- One layer of a servo motor's stator, in a stack 60 mm long. All sizes are from the motor's axis.
- Outside: shrunk into an aluminium bore of 56 H7, where epoxy in two grooves bonds the stack as well.
- Inside: a six-pole magnet rotor 31 mm across turns at up to 6000 rpm and needs 0.5 mm of air.
- Winding: 18 equal slots. Each takes 20 turns of two 0.60 mm wires, a lining 0.35 mm thick and, behind the mouth, a channel-shaped wedge of the same film, whose 3 mm legs lap inside the lining. The wires are drawn in from the bore, a few at a time.
- Flux: 0.6 mWb a pole, alternating at 300 Hz.
- The stack is joined by six weld seams along its outside, which must not stand proud.
- Winding up to 155 °C.
- 240,000 sheets a year.

Flux at 300 Hz causes eddy currents, so the sheet is 0.5 mm M400-50A with an insulating coat. At 240,000 a year a progressive die is the natural choice.

The bore is 32 mm for the air gap, and the outside 56.1 mm for the shrink fit. Teeth have parallel sides 2.6 mm apart. A tooth under a magnet of 50° carries 0.24 mWb over 2.6 x 60 mm, or 1.5 T. Slots end 24.3 mm from the axis and leave a yoke of 3.75 mm, where half a pole's flux gives 1.3 T.

Each slot opens to the bore through a mouth 1.8 mm wide, enough for the wires, under lips 0.8 mm thick. The free slot is about 24 mm² for 11.3 mm² of copper.

Six round notches of 1 mm radius take the welds below the surface. They lie behind teeth and not behind slots, where they would leave only 2.75 mm of yoke. Between a notch and the nearest slot corner 3.3 mm is left, and half a pole's flux gives 1.5 T there.

CAD program (build123d, mm):

```python
"""Stator sheet."""

from math import cos, radians, tan
from build123d import *

def lean(height, angle):
    return height * tan(radians(angle))


HOUSING_BORE = 56
SHEET = 0.5
STATOR_D, STATOR_BORE = HOUSING_BORE + 0.1, 32  # shrink fit; where a hot housing lets go, the epoxy holds it
SLOTS, TOOTH, SLOT_FROM, SLOT_TO, SLOT_MOUTH, SLOT_R = 18, 2.6, 16.8, 24.3, 1.8, 1
SLOT_ANGLE = 360 / SLOTS
WELDS, WELD_NOTCH_R = 6, 1


def slot_half_width(x):
    """Between teeth with parallel flanks."""
    return lean(x, SLOT_ANGLE / 2) - TOOTH / 2 / cos(radians(SLOT_ANGLE / 2))


def slot_section(start=SLOT_FROM, inset=0):
    """One slot along +x, from start outward."""
    side, end = inset / cos(radians(SLOT_ANGLE / 2)), SLOT_TO - inset
    near, far = slot_half_width(start) - side, slot_half_width(end) - side
    with BuildSketch() as sketch:
        Polygon((start, near), (start, -near), (end, -far), (end, far), align=None)
        fillet(sketch.vertices().group_by(Axis.X)[-1], SLOT_R - inset)
    return sketch.sketch


slot = slot_section()
with BuildPart() as sheet:
    with BuildSketch():
        Circle(STATOR_D / 2)
        Circle(STATOR_BORE / 2, mode=Mode.SUBTRACT)
        with PolarLocations(0, SLOTS):
            add(slot, mode=Mode.SUBTRACT)
        with PolarLocations(STATOR_BORE / 2, SLOTS):
            Rectangle(2 * SLOT_MOUTH, SLOT_MOUTH, mode=Mode.SUBTRACT)
        with PolarLocations(STATOR_D / 2, WELDS, SLOT_ANGLE / 2):
            Circle(WELD_NOTCH_R, mode=Mode.SUBTRACT)
    extrude(amount=SHEET)

result = sheet.part
```
